In our spring-applied brake a moving plate is pressed on the lined disc by springs and drawn back by a magnet. Design that plate; 300 a year.

All positions are about the shaft's axis. The lining runs from 52 to 80 mm diameter. The magnet's inner pole is 28 to 42 mm and its outer pole 74 to 102; the gap with the brake on is 0.3 mm, and the magnet's distance can follow your thickness. Six 8 mm springs push at 44 mm radius, at 15, 45, 135, 165, 255 and 285 degrees, 474 N together. Three 8 mm pillars on a 90 circle, at 90, 210 and 330 degrees, must stop the plate from turning yet let it slide. A 27 mm driver turns in the middle and ends, screw head included, 8 mm beyond the lining. Two M4 studs at 46 mm radius, at 0 and 180 degrees, pull it back by hand with about 250 N each.

Brake torque is 8 N m. A rubber band round the outside keeps dust out.

The plate has to carry magnetic flux, so it is plain mild steel, S235, laser cut and then faced on both sides for an even gap.

At 100 mm across it covers the springs and nearly all of the outer pole. The 30 mm hole clears the driver by 1.5 mm. Flux from the inner pole enters over 680 mm² and spreads outward through the plate. At 7 mm thick the section there is π × 42 × 7 = 920 mm², so the plate doesn't choke it.

Three open notches, 8.4 mm wide, slide on the pillars. The plate takes half the torque, about 30 N on each pillar, so plain cut edges will do. Open notches also come with the outline in the same laser cut.

The M4 threads go right through, and the studs fill 5 mm of them. They leave 2 mm to the rim, enough for a hand release.

CAD program (OpenSCAD, mm):

```openscad
// Armature.

$fn = 192;

BRAKE_PCD = 90;
ARMATURE_D = 100;
ARMATURE_T = 7;
ARMATURE_BORE = 30;
PILLAR_D = 8;
STUD_X = 46;
STUD_HOLE_D = 4;

NOTCH_W = PILLAR_D + 0.4;

module bolt_circle(pcd, count, start = 0) {
    for (k = [0 : count - 1])
        rotate(start + 360 * k / count)
            translate([pcd / 2, 0])
                children();
}

module notch() {
    hull()
        for (x = [0, PILLAR_D])
            translate([x, 0])
                circle(d = NOTCH_W);
}

module armature_outline() {
    difference() {
        circle(d = ARMATURE_D);
        bolt_circle(BRAKE_PCD, 3, 90)
            notch();
    }
}

module armature() {
    linear_extrude(ARMATURE_T)
        difference() {
            armature_outline();
            circle(d = ARMATURE_BORE);
            bolt_circle(2 * STUD_X, 2)
                circle(d = STUD_HOLE_D);
        }
}

armature();
```
